- Job: ties the two frame plates of a small survey drone together above its leg brackets, so that both plates carry the legs.
- Below: a 2 mm aluminium plate with a 3.4 mm hole. A 7.5 mm bracket flange lies under it.
- Above: a 1.5 mm aluminium plate with a 3.4 mm hole in line. The plates' inner faces are 22 mm apart.
- Four stand over each leg, in two rows 20 mm apart.
- Load: a hard landing pushes up with 328 N at the foot, 58 mm outboard of the outer row. That can pull 480 N on each inner spacer and push 640 N on each outer one.
- Room: a circuit board's edge is 7 mm from the nearest spacer's centre.
- The bracket must come off from below while the upper plate stays on.
- Damp air; 400 a year.

The bracket has to come off alone, so one long bolt through both plates is out. Each end gets its own M3 thread.

I turn the spacer from 6 mm 6061 bar, 22 mm long. The threads are 7 mm deep in 9 mm drillings, which leaves 4 mm solid in the middle. An M3x16 from below passes washer, flange and plate and enters 6 mm. An M3x6 from above enters 4.5 mm. Neither reaches the end of its thread.

At the thread the section is 21 mm², so 480 N gives 23 MPa. The end face, inside its 0.3 mm chamfer and outside the plate's hole, is about 14 mm². A push of 640 N makes 46 MPa there, which aluminium plate bears. The 3 mm radius stays well clear of the board.

The part in FreeCAD (millimetres):

```python
"""Plate spacer."""

import FreeCAD as App
import Part
from FreeCAD import Vector

M3 = 3
BAY_H = 22
SPACER_D, POST_CHAMFER, TAP_L, TAP_DRILL_L = 6, 0.3, 7, 9
UP = Vector(0, 0, 1)
DOWN = Vector(0, 0, -1)
length = BAY_H

part = Part.makeCylinder(SPACER_D / 2, length)
rims = [e for e in part.Edges if isinstance(e.Curve, Part.Circle)]
part = part.makeChamfer(POST_CHAMFER, rims)

if length < 2 * TAP_DRILL_L:
    part = part.cut(Part.makeCylinder(M3 / 2, length))
else:
    for base, direction in ((Vector(0, 0, 0), UP), (Vector(0, 0, length), DOWN)):
        part = part.cut(Part.makeCylinder(M3 / 2, TAP_L, base, direction))
        part = part.cut(Part.makeCylinder((M3 - 0.5) / 2, TAP_DRILL_L, base, direction))

result = part
Part.show(result)
```
